Under a drone's 2.5 mm top plate, two M2 nuts must be held while someone drives screws from above. Positions are from the craft's centre, nose to +y: the nuts are at (±10.2, 37.3) mm. The nuts are 4 mm across flats and 1.6 mm high. The screws reach 3.5 mm below the plate, and a knock on the camera mount above can pull about 40 N on each.

The same part has a second job. Two upright camera plates, with inner faces at x = ±10.1 mm, could work inwards out of the top plate. Two camera ears back their front ends from inside, but nothing backs their tails, which hang 2.6 mm below the top plate from y = 42 mm forwards. Stop the tails, but stay behind y = 44.6 mm, where the camera's space begins.

For location, the plate has two slots, 10 x 2.4 mm along y, centred at (±2.8, 36.4) mm; their upper half is taken. Quantity: 2,000 a year.

One bar can do both jobs. It is moulded in PA6, because a soft plastic would let the nuts turn.

The bar is 3 mm thick, so the nut lies flush with its underside and the screw comes through by 0.5 mm. The hexagon pockets are 3.9 mm across flats, so a full 4 mm nut presses in and stays there during assembly. But ISO 4032 allows M2 nuts down to 3.82 mm, and in a plain pocket such a nut would lie 0.08 mm loose: it couldn't turn, but it could drop out before its screw catches. So each pocket has three crush ribs, 0.1 mm high and 0.4 mm wide, on every other flat; they bite even the smallest nut by 0.06 mm. They start above the pocket's lead-in and slope at their lower ends, so that the nut rides onto them. Above each nut 1.4 mm of plastic remains. The nut's bevelled face may be only 3.1 mm across, which round the 2.2 mm hole leaves 3.7 mm². A knock of 40 N on that is 11 MPa, well below the 40 MPa or so at which damp PA6 yields.

Two horns run forward to y = 44.4 mm, just short of the camera's space. Their outer faces stand 0.3 mm inside the camera plates, close enough to keep them in and loose enough to assemble. At 3 mm deep they cover the plates' tails.

Two keys, 1.2 mm high, enter the slots from below. They set the bar's position, and so the horns' gap, before any screw is tight.

The part in CadQuery (millimetres):

```python
"""Nut bar. Holds the two nuts of the action camera mount against turning, and the camera plates in their notches.

The origin lies midway between the nuts, 37.3 mm ahead of the craft's centre, on the bar's underside.
"""

import cadquery as cq

M2_CLOSE = 2.2
NUT_AF, NUT_H = 4, 1.6
LEAD_IN = 0.3
CAMERA_W = 20.2  # between the inner faces of the camera plates
FORK_BACK = 44.6
TIE_X, TIE_Y, TIE_L, TIE_W = 2.8, 36.4, 10, 2.4
KEY_H, KEY_PLAY = 1.2, 0.05  # keys in the top plate's slots locate the bar
MOUNT_X = 10.2
MOUNT_Y = 37.3
BAR_W, BAR_T = 7, 3
BAR_POCKET_AF = NUT_AF - 0.1  # a full-size ISO 4032 M2 nut is pressed in; one below 3.9 mm is held by the crush ribs
CRUSH_H, CRUSH_W = 0.1, 0.4  # three ribs in each pocket bite even a 3.82 mm nut
HORN_W, HORN_R, HORN_Y = 2.5, 0.5, FORK_BACK - 0.2  # two horns keep the camera plates' tails from working inwards
HORN_PLAY = 0.3  # between a horn and its camera plate


def left_and_right(points):
    return points + [(-x, *rest) for x, *rest in points]


def tie_slot_keys(height=KEY_H):
    """For the two tie slots; y is measured from the mount's screws."""
    return (
        cq.Workplane("XY")
        .pushPoints(left_and_right([(TIE_X, TIE_Y - MOUNT_Y)]))
        .slot2D(TIE_L - 2 * KEY_PLAY, TIE_W - 2 * KEY_PLAY, 90)
        .extrude(height)
        .faces(">Z").edges().chamfer(LEAD_IN)
    )


pilots = tie_slot_keys(KEY_H + LEAD_IN).translate((0, 0, BAR_T - LEAD_IN))
wall = BAR_POCKET_AF / 2
rib = (  # rooted in the pocket's wall and roof, with a slope at its lower end
    cq.Workplane("XZ")
    .polyline([(wall - CRUSH_H, NUT_H + CRUSH_H), (wall - CRUSH_H, LEAD_IN + 2 * CRUSH_H),
               (wall + CRUSH_H, LEAD_IN), (wall + CRUSH_H, NUT_H + CRUSH_H)])
    .close()
    .extrude(CRUSH_W / 2, both=True)
)
horn_l = HORN_Y - MOUNT_Y
horns = (
    cq.Workplane("XY")
    .pushPoints(left_and_right([((CAMERA_W - HORN_W) / 2 - HORN_PLAY, horn_l / 2)]))
    .rect(HORN_W, horn_l)
    .extrude(BAR_T)
    .edges("|Z").fillet(HORN_R)
)
mounts = cq.Workplane("XY").pushPoints(left_and_right([(MOUNT_X, 0)]))
holes = mounts.circle(M2_CLOSE / 2).extrude(BAR_T)
pockets = mounts.polygon(6, BAR_POCKET_AF, circumscribed=True).extrude(NUT_H)

bar = (
    cq.Workplane("XY")
    .slot2D(2 * MOUNT_X + BAR_W, BAR_W)
    .extrude(BAR_T)
    .union(horns)
    .faces(">Z").edges().chamfer(LEAD_IN)
    .union(pilots)
    .cut(holes)
    .cut(pockets)
)
mouths = bar.faces("<Z").val().innerWires()
bar = bar.newObject([e for mouth in mouths for e in mouth.Edges()]).chamfer(LEAD_IN)
for x in (-MOUNT_X, MOUNT_X):
    for way in (0, 120, 240):
        bar = bar.union(rib.rotate((0, 0, 0), (0, 0, 1), way).translate((x, 0, 0)))

result = bar
```
